Two level plates, each 2 mm thick, carry the water valve of a washing drone, with its nozzle, between them. Six of these parts keep the plates 40 mm apart. An M3 bolt runs through both plates and each part, and is tightened to 0.5 N m.

The nearest plate edge is 9 mm from a bolt's axis, and the valve's side is at least 16 mm away. The jet pushes the lower plate back with 11 N, shared by all six. Expect water, detergent, sun and steady vibration. The bolts must stay tight. We need 24,000 a year.

The jet's push is small, under 2 N for each post. The bolt's preload matters more: 0.5 N m on an M3 thread gives about 0.5 / (0.2 x 0.003) = 830 N, all the time. Plastic creeps under that, so the ends need area.

I mould the post in ASA, which stands sun and water. The core is round, 7.6 mm across at the ends. Alone it would offer 35 mm² and see 24 MPa. Two crossing webs, 18 and 14 mm wide and 3 mm thick, raise the area to about 75 mm² and bring the stress down to 11 MPa. They also keep the post from tipping, without the thick walls of a solid block.

The mould parts at mid-height. Core and webs narrow slightly toward both ends, and the bore widens from 3.3 to 3.7 mm, so each half draws freely. Either end can go up.

The model, in OpenSCAD:

```openscad
// Cradle post.

$fn = 96;

CRADLE_GAP = 40;
h = CRADLE_GAP / 2;
eps = 0.01;

// A prism from -h to h, with corners of radius r, that narrows by draft both ways from z = 0.
module slab(a, b, r, h, draft) {
    hull()
        for (x = [-1, 1], y = [-1, 1], side = [0, 1])
            translate([x * (a - r), y * (b - r), 0])
                mirror([0, 0, side])
                    cylinder(h = h, r1 = r, r2 = r - h * tan(draft));
}

// A solid of revolution from anticlockwise corners (radius, height).
module turned(profile) {
    rotate_extrude()
        polygon(profile);
}

difference() {
    union() {
        turned([[0, -h], [3.8, -h], [4.1, 0], [3.8, h], [0, h]]);
        for (s = [[9, 1.5], [1.5, 7]])
            slab(s[0], s[1], 1, h, 0.6);
    }
    turned([
        [0, -h - eps], [1.85, -h - eps], [1.85, -h],
        [1.65, 0],
        [1.85, h], [1.85, h + eps], [0, h + eps]
    ]);
}
```
